This is the table of an air-driven stapling station. Datum: middle of the pedestal, top face; x along the feed, y to the rear.

- Below: four 28 mm bosses at x ±88, y ±115.
- Above: a tooling bar on three pads at x -265, -122 and 250, held from below by M6 screws at y -180 and -148.
- The cylinder's mounting plate fills x -238 to -178, y -185 to -42 and hangs 10 mm below the top face.
- Manifold: M6 at x -129, y 57 and 95. Main valve: M4 at x 89 and 151, y 34.5. Timer: M5 at x -23.5 and 29.5, y 157.
- Guard hinges: on a rear face at y 235, M6 at x -175, -155, 165 and 185, 40 mm down.
- An 8 mm air tube comes up at x -115, y 4, into the manifold's elbow, which is 13.5 mm across and reaches 10 mm below the top face.
- A 6 mm air tube goes down beside the cylinder's plate, at about x -151, y -40.

The work pushes back with 754 N, 86 mm above the top. Five a year, no press tools.

A flat sheet is too limp beyond the bosses, where it runs on for 200 mm. I fold the front and rear edges down to 55 mm. With 6 mm S235, 460 mm wide, the second moment rises from about 8,300 to 490,000 mm⁴. The thrust's 754 × 0.09 = 68 N·m then makes about 7 MPa at the skirts' lower edges. The rear skirt also gives the hinges their upright face.

The top is 580 mm long. A window of 102 × 158 mm lets the cylinder's plate hang through, with room on its right for the 6 mm tube. The 8 mm tube and its elbow get a 28 mm hole, and the bar's screws 8 mm holes, so that the bar can settle on its pads.

Sheet of 6 mm takes threads directly: six turns for M6. Valves, timer, manifold and hinges therefore need no nuts under the table.

The blank is laser cut, folded twice, drilled and tapped, and painted after welding.

CAD program (CadQuery, mm):

```python
"""Table top."""

import cadquery as cq

BOTH = (-1, 1)
ELBOW_H = 16  # height of a G1/4 elbow's outlet
TABLE_L, TABLE_FRONT, TABLE_REAR, TABLE_T, TABLE_SKIRT = 580, -225, 235, 6, 55
WINDOW = (-245, -143, -187, -29)
TUBE_HOLE_D = 28
PAD_XS = (-265, -122, 250)
PAD_SCREW_Y = 16
BAR_Y = -164
MANIFOLD_X = -115
MANIFOLD_Y = 76
MANIFOLD_L = 112
MANIFOLD_PITCH = 38
MANIFOLD_SCREW_X = 14
MAIN_X = 118
MAIN_Y = 54
MAIN_SCREWS = [(-29, -19.5), (33, -19.5)]
TIMER_X = 3
TIMER_Y = 157
HAT_SCREW_X = 26.5
HINGE_XS = (-165, 175)
HINGE_H = -12
HINGE_SCREW_X = 10
FIXED_SCREW_H = -28

# Diameter and places of the holes down through the top
TABLE_TOP_HOLES = [
    (TUBE_HOLE_D, [(MANIFOLD_X, MANIFOLD_Y - MANIFOLD_L / 2 - ELBOW_H)]),
    (8, [(x, BAR_Y + b * PAD_SCREW_Y) for x in PAD_XS for b in BOTH]),
    (6, [(MANIFOLD_X - MANIFOLD_SCREW_X, MANIFOLD_Y + b * MANIFOLD_PITCH / 2) for b in BOTH]),
    (4, [(MAIN_X + x, MAIN_Y + y) for x, y in MAIN_SCREWS]),
    (5, [(TIMER_X + a * HAT_SCREW_X, TIMER_Y) for a in BOTH]),
]

# Bent sheet with a skirt at the front and rear
table = (
    cq.Workplane("YZ")
    .polyline([
        (TABLE_FRONT, 0),
        (TABLE_FRONT, -TABLE_SKIRT),
        (TABLE_FRONT + TABLE_T, -TABLE_SKIRT),
        (TABLE_FRONT + TABLE_T, -TABLE_T),
        (TABLE_REAR - TABLE_T, -TABLE_T),
        (TABLE_REAR - TABLE_T, -TABLE_SKIRT),
        (TABLE_REAR, -TABLE_SKIRT),
        (TABLE_REAR, 0),
    ])
    .close()
    .extrude(TABLE_L / 2, both=True)
    .edges("|X").edges(">>Z[-2]").fillet(TABLE_T)
    .edges("|X").edges(">Z").fillet(2 * TABLE_T)
)

# Window
x0, x1, y0, y1 = WINDOW
window = (
    cq.Workplane("XY", origin=((x0 + x1) / 2, (y0 + y1) / 2, -TABLE_T))
    .rect(x1 - x0, y1 - y0)
    .extrude(TABLE_T)
    .edges("|Z").fillet(3)
)
table = table.cut(window)

for d, places in TABLE_TOP_HOLES:
    table = table.copyWorkplane(cq.Workplane("XY")).pushPoints(places).hole(d, TABLE_T)

# Hinge screws through the rear skirt
table = (
    table.copyWorkplane(cq.Workplane("XZ", origin=(0, TABLE_REAR, 0)))
    .pushPoints([(x + a * HINGE_SCREW_X, HINGE_H + FIXED_SCREW_H) for x in HINGE_XS for a in BOTH])
    .circle(6 / 2)
    .cutBlind(TABLE_T)
)

result = table
```
